- Floor of a walking robot's body; a matching plate lies 23 mm above. Datum: body centre, X forward, Y left.
- Brackets 3 mm thick sit flush in its edges, on M2 screws pulling up to 53 N. 10 wide, one screw: x ±125, ±173 at y ±35; x −13 at y ±117. 26 wide, two screws 18 apart: x 35 at y ±117; (±178, 0); (−91, 68) on an edge 49° from X.
- Four more, 26 wide, stand flush in a central opening at x ±62 and y ±72. Their feet take M3 screws from below: (±71.5, ±9), (±9, ±81.5).
- Controller board, M3 from below: (−44, −39), (32.5, −48), (42.5, 60.5), (21, 12), (−28.5, −25).
- Battery tray, M3 from below: (−95.8, −53), (−73.8, −53).
- Lead saddles beneath, M3: (±165, ±24.5), (−35, ±84), (−84, −39).
- Leads with 10 x 6 plugs go down at (−140, 0), and rise at (90, 0), near (−24, 66) and between y −66 and −72.
- Ten a year.

Nearly everything here is a hole or an edge, so I cut the plate flat by laser and drill and tap it in a jig. Acetal holds a thread by itself. At 6 mm thick it leaves 2 mm above and below an M2 thread in the edge. Five millimetres of screw in that thread spread 53 N over about 31 mm², or 1.7 MPa.

The outline follows the brackets: 70 wide at the ends, 234 at the middle, 356 long. Each bracket gets a notch 3 deep with 0.3 mm play a side; the two at x 35 and the four at x ±173 run out at the corners of the outline.

The board's five points lie near the diagonals of the opening, so a diagonal cross carries them and leaves four windows for leads. Its arms are 27.5 wide, with three 10 mm holes in each. The board's screws are countersunk underneath. The feet and saddles get M3 threads through the plate, and the tray's screws get 3.4 mm clearance holes.

Four 25 mm ports lie on the centreline; those at x 90 and −140 pass leads.

The part in build123d (millimetres):

```python
"""Bottom plate."""

import math
from build123d import *

LINK_PITCH = 75  # hip to knee, and knee to axle
LINK_STEP = 8.5  # each link lies this far outboard of the face that carries its servo
WHEEL_D = 70
AXLE_Z = WHEEL_D / 2
KNEE_Z = AXLE_Z + LINK_PITCH
HIP_Z = KNEE_Z + LINK_PITCH
HIP_X = 160
PLATE_THICK, PLATE_GAP = 6, 23
END_X, NECK_X, END_Y = 178, 120, 35
WAIST_X, WAIST_Y = 49, 117
OPENING_X, OPENING_Y, OPENING_CUT_X, OPENING_CUT_Y = 62, 72, 20, 19
PORT_D, PORT_XS = 25, (-140, -90, 90, 140)
CROSS_HOLE_D, CROSS_HOLE_FIRST, CROSS_HOLE_PITCH, CROSS_HOLES = 10, 28, 19, 3
BODY_DEPTH = 2 * PLATE_THICK + PLATE_GAP
BELLY_Z = HIP_Z - BODY_DEPTH / 2
FLOOR_Z = BELLY_Z + PLATE_THICK
ROOF_Z = FLOOR_Z + PLATE_GAP
BRACKET_THICK, BRACKET_WIDTH = 3, 10
FLANGE_WIDTH = 26
FLANGE_PITCH = 18
BRACKET_PITCH = BODY_DEPTH - PLATE_THICK
NOTCH_PLAY = 0.6  # the brackets lie flush in notches of both plates
EDGE_THREAD_DEPTH, EDGE_DRILL_DEPTH = 6.5, 8
BOSS_HEIGHT = 4
RELIEF = 1
HIP_INSET = BRACKET_THICK - RELIEF + BOSS_HEIGHT  # from the plate's edge to the ears
FOOT_SCREW_AT = 9.5
M2 = 2
M2_DRILL = 1.6
M3 = 3
M3_CLEAR = 3.4
M3_SINK_D = 6.7
CASE_AT = 11  # middle of the case, from the shaft
EAR_PITCH_X = 48
GROMMET_DEPTH = 24
BATTERY_LENGTH = 90
BATTERY_WIDTH = 46
TRAY_WALL = 2
TRAY_PLAY = 0.3
TRAY_ROOM = 0.5
TRAY_LENGTH, TRAY_WIDTH = (size + 2 * (TRAY_PLAY + TRAY_WALL) for size in (BATTERY_LENGTH, BATTERY_WIDTH))
TRAY_X = -OPENING_X - BRACKET_THICK - TRAY_ROOM - TRAY_WIDTH / 2
LUGS = ((-5, -53), (17, -53))
EDGE_ANGLE = math.degrees(math.atan2(WAIST_Y - END_Y, NECK_X - WAIST_X))
STOP_ALONG = -10  # from the middle of that edge
BOARD_HOLES = ((-44, -39), (32.5, -48), (42.5, 60.5), (21, 12), (-28.5, -25))
SADDLE_ARM = 11
SADDLE_END_X, SADDLE_MID_X, SADDLE_MID_Y = 165, -24, 84
SADDLE_END_Y = END_Y - HIP_INSET + LINK_STEP - GROMMET_DEPTH
SADDLE_REAR_X, SADDLE_REAR_Y = -84, -28  # for the six leads of the rear legs
SERVO_TRAVEL = 180
HIP_IN = 40  # swung inward, an end leg's upper link reaches the bottom plate at 44 degrees
HIP_OUT = SERVO_TRAVEL - HIP_IN
MIDDLE_SWING = 47  # the knee servo reaches the hip's flanged bracket, or the bottom plate, at 49 degrees
LEGS = [
    (f"{place} {hand}", x, side, edge, way, swing)
    for place, x, edge, way, swing in (
        ("front", HIP_X, END_Y, -1, (-HIP_IN, HIP_OUT)),
        ("middle", 0, WAIST_Y, 1, (-MIDDLE_SWING, MIDDLE_SWING)),
        ("rear", -HIP_X, END_Y, 1, (-HIP_OUT, HIP_IN)),
    )
    for hand, side in (("left", 1), ("right", -1))
]
UP, DOWN = (0, 0, 1), (0, 0, -1)
FLIP = Rot(180, 0, 0)
HANGING = (Align.CENTER, Align.CENTER, Align.MAX)


def facing(origin, x_dir, z_dir):
    return Plane(origin, x_dir, z_dir).location


def quartered(points):
    """A closed outline from its quarter in +x, +y, listed from the x axis toward the y axis."""
    half = [*points, *((-x, y) for x, y in reversed(points))]
    return [*half, *((-x, -y) for x, y in half)]


def plate_outline():
    return quartered([(END_X, END_Y), (NECK_X, END_Y), (WAIST_X, WAIST_Y)])


CROSS_SLOPE = (OPENING_Y - OPENING_CUT_Y / 2) / (OPENING_X - OPENING_CUT_X / 2)


def window_outlines():
    """The four triangles that the diagonal cross leaves of the opening."""
    end_y, side_x = OPENING_Y - OPENING_CUT_Y, OPENING_X - OPENING_CUT_X
    end = [(OPENING_X, -end_y), (OPENING_X, end_y), (OPENING_X - end_y / CROSS_SLOPE, 0)]
    side = [(side_x, OPENING_Y), (-side_x, OPENING_Y), (0, OPENING_Y - side_x * CROSS_SLOPE)]
    return [[(k * x, k * y) for x, y in window] for window in (end, side) for k in (1, -1)]


def cross_holes():
    angle = math.atan(CROSS_SLOPE)
    radii = [CROSS_HOLE_FIRST + k * CROSS_HOLE_PITCH for k in range(CROSS_HOLES)]
    return [(i * r * math.cos(angle), j * r * math.sin(angle)) for i, j in ((1, 1), (-1, 1), (-1, -1), (1, -1)) for r in radii]


def hip_brackets(leg):
    """Places of the brackets at the shaft end and the motor end of a hip servo."""
    _, x, side, edge, way, _ = leg
    return [facing((x + way * (CASE_AT + k * EAR_PITCH_X / 2), side * (edge - BRACKET_THICK), HIP_Z), (0, 0, 1), (0, side, 0)) for k in (-1, 1)]


def bracket_places():
    """By piece. Each has x upward and z outward, from the back of its notch."""
    edge = Location((-(NECK_X + WAIST_X) / 2, (WAIST_Y + END_Y) / 2, HIP_Z), EDGE_ANGLE)
    return {
        "Strip bracket": [p for leg in LEGS for p in hip_brackets(leg)[: 2 if leg[1] else 1]],
        "Hip bracket": [hip_brackets(leg)[1] for leg in LEGS if not leg[1]],
        "Flanged bracket": [facing((k * (END_X - BRACKET_THICK), 0, HIP_Z), UP, (k, 0, 0)) for k in (1, -1)],
        "Stop panel": [edge * facing((STOP_ALONG, -BRACKET_THICK, 0), UP, (0, 1, 0))],
        "Opening bracket": [
            *(facing((k * (OPENING_X + BRACKET_THICK), 0, HIP_Z), UP, (-k, 0, 0)) for k in (1, -1)),
            *(facing((0, k * (OPENING_Y + BRACKET_THICK), HIP_Z), UP, (0, -k, 0)) for k in (1, -1)),
        ],
    }


BRACKETS = bracket_places()
BRACKET_FACE = Pos(0, 0, BRACKET_THICK)


def screw_holes(name):
    """The countersunk holes of that bracket; those round the opening have only the upper ones."""
    levels, rows = (1,) if name == "Opening bracket" else (-1, 1), (0,) if name == "Strip bracket" else (-1, 1)
    return [(i * BRACKET_PITCH / 2, j * FLANGE_PITCH / 2) for i in levels for j in rows]


def edge_screw_places(level):
    """Where the bracket screws enter the edge of the top (1) or bottom (-1) plate."""
    return [p * Pos(x, y) for name, places in BRACKETS.items() for p in places for x, y in screw_holes(name) if x * level > 0]


def edge_holes(level):
    """The same places in that plate's own coordinates."""
    return [Pos(0, 0, -ROOF_Z if level > 0 else -BELLY_Z) * p for p in edge_screw_places(level)]


def foot_holes():
    """In an opening bracket's own coordinates, on the underside of its foot."""
    return [(-BODY_DEPTH / 2 - BRACKET_THICK, k * FLANGE_PITCH / 2, FOOT_SCREW_AT) for k in (-1, 1)]


def foot_screw_places():
    return [Pos((p * BRACKET_FACE * FLIP * Pos(at)).position) * FLIP for p in BRACKETS["Opening bracket"] for at in foot_holes()]


def notch_outlines():
    """A notch for each bracket; those of the middle hips' flanged brackets, and the outermost of the end hips, run out at the corners."""
    outlines = []
    for name, places in BRACKETS.items():
        half, depth = ((BRACKET_WIDTH if name == "Strip bracket" else FLANGE_WIDTH) + NOTCH_PLAY) / 2, 2 * BRACKET_THICK
        for place in places:
            corners = [(place * Pos(0, y, z)).position for y, z in ((-half, 0), (-half, depth), (half, depth), (half, 0))]
            outlines.append([(c.X + depth * (0 < WAIST_X - c.X < BRACKET_THICK), c.Y) for c in corners])
    return outlines


def saddle_place(leg):
    """Under the bottom plate; the leads run along x of the saddle, its screw lies toward +y."""
    _, x, side, *_ = leg
    if x:
        return facing((math.copysign(SADDLE_END_X, x), side * SADDLE_END_Y, BELLY_Z), (-side, 0, 0), DOWN)
    return facing((SADDLE_MID_X, side * SADDLE_MID_Y, BELLY_Z), (0, -1, 0), DOWN)


SADDLES = [*map(saddle_place, LEGS), facing((SADDLE_REAR_X, SADDLE_REAR_Y, BELLY_Z), (1, 0, 0), DOWN)]


def belly_threads():
    """M3 through the bottom plate, for the saddles and the feet of the brackets."""
    return [tuple(p.position)[:2] for p in [*(p * Pos(0, SADDLE_ARM) for p in SADDLES), *foot_screw_places()]]


def thumb_screw_holes():
    return [(TRAY_X + x, y) for x, y in LUGS]


def plate_sketch(openings):
    with BuildSketch() as plate:
        Polygon(*plate_outline(), align=None)
        for outline in openings:
            Polygon(*outline, align=None, mode=Mode.SUBTRACT)
        for outline in notch_outlines():
            Polygon(*outline, align=None, mode=Mode.SUBTRACT)
        with Locations(*((x, 0) for x in PORT_XS)):
            Circle(PORT_D / 2, mode=Mode.SUBTRACT)
    return plate.sketch


def edge_hole_cutter():
    """Tapped M2, drilled on with the tap drill."""
    with BuildPart() as hole:
        Cylinder(M2 / 2, EDGE_THREAD_DEPTH, align=HANGING)
        Cylinder(M2_DRILL / 2, EDGE_DRILL_DEPTH, align=HANGING)
    return hole.part


sketch, cutter = plate_sketch(window_outlines()), edge_hole_cutter()
with BuildPart() as plate:
    extrude(sketch, PLATE_THICK)
    with Locations(*cross_holes()):
        Hole(CROSS_HOLE_D / 2, PLATE_THICK)
    with Locations(*belly_threads()):
        Hole(M3 / 2, PLATE_THICK)
    with Locations(*thumb_screw_holes()):
        Hole(M3_CLEAR / 2, PLATE_THICK)
    with Locations(*(Pos(x, y) * FLIP for x, y in BOARD_HOLES)):
        CounterSinkHole(M3_CLEAR / 2, M3_SINK_D / 2, PLATE_THICK, counter_sink_angle=90)
    with Locations(*edge_holes(-1)):
        add(cutter, mode=Mode.SUBTRACT)

result = plate.part
```
